- One of two straps that hold a plastic liquid tank down on a robot's deck.
- Datum: deck surface at the tank's centre line; y across.
- Tank: 250 mm wide, its top 236 mm above the deck. Being moulded, its sizes vary by 1 %.
- A foam pad 4 mm thick is glued under the strap's top; it should be squeezed to 2.75 mm.
- M6 nuts in the deck at y ±138.5. The deck ends at y ±147.5.
- Upward jolt: 400 N on each strap.
- Spray and fertiliser run down it.
- 100 a year.

The tank's spread shapes this strap. It is 253 mm wide inside, which leaves 1.5 mm on each side of a nominal tank. Its feet stand 2.5 mm clear of the deck, so the bolts can still draw it down on a tank that is 1 %, or 2.3 mm, low.

Because the feet hang free, they bend. Half the jolt, 200 N, acts 11 mm from the leg's middle: 2.2 N m. In 25 x 2 mm flat steel that is 132 MPa, against 235 for S235. The price is that a foot would yield at about 360 N, so the bolts are turned only until the pad is squeezed, and secured with thread-locker.

Flat bar already has the right section. Four bends make the hat shape, and the 6.6 mm holes are drilled afterwards in a jig, so bending errors don't move them. The feet end at y ±147, just inside the deck's edge. Paint keeps rust off.

The part in CadQuery (millimetres):

```python
"""Tank strap."""

import cadquery as cq

SIDES = (-1, 1)  # right, left; a y below is that of the left side
DECK_Z = 262
FOAM_FITTED = 2.75
TANK = (350, 250, 234)
TANK_TOP = 498
STRAP_W = 25
STRAP_T = 2
STRAP_BOLT_Y = 138.5
STRAP_END = 147
STRAP_PLAY = 1.5
STRAP_TAKE_UP = 2.5  # the feet stand clear of the deck, so that the bolts draw the straps down on a tank 1 % low or high
CLEAR = {3: 3.4, 4: 4.5, 5: 5.5, 6: 6.6, 8: 9}


def hat(inside, high, end, t):
    """The section of a strap over something inside wide and high tall, with feet that reach to end."""
    y = inside / 2
    near = [(-end, 0), (-y, 0), (-y, high), (y, high), (y, 0), (end, 0)]
    far = [(end, t), (y + t, t), (y + t, high + t), (-y - t, high + t), (-y - t, t), (-end, t)]
    return cq.Workplane("YZ").polyline(near + far).close()


STRAP_Z = DECK_Z + STRAP_TAKE_UP
STRAP_H = TANK_TOP + FOAM_FITTED - STRAP_Z


def make_tank_strap():
    """z = 0 is the underside of the feet, 2.5 above the deck. DECK_Z and TANK_TOP are heights above the floor."""

    def at_bend(edge):
        return abs(edge.Center().y) < STRAP_BOLT_Y

    strap = hat(TANK[1] + 2 * STRAP_PLAY, STRAP_H, STRAP_END, STRAP_T).extrude(STRAP_W / 2, both=True)
    # The inside radius of each bend is the thickness of the sheet.
    strap = strap.edges("|X and (not (<Z or >Z))").filter(at_bend).fillet(STRAP_T)
    strap = strap.edges("|X and (<Z or >Z)").filter(at_bend).fillet(2 * STRAP_T)
    holes = (
        cq.Workplane("XY")
        .pushPoints([(0, s * STRAP_BOLT_Y) for s in SIDES])
        .circle(CLEAR[6] / 2)
        .extrude(STRAP_T)
    )
    return strap.cut(holes)


result = make_tank_strap()
```
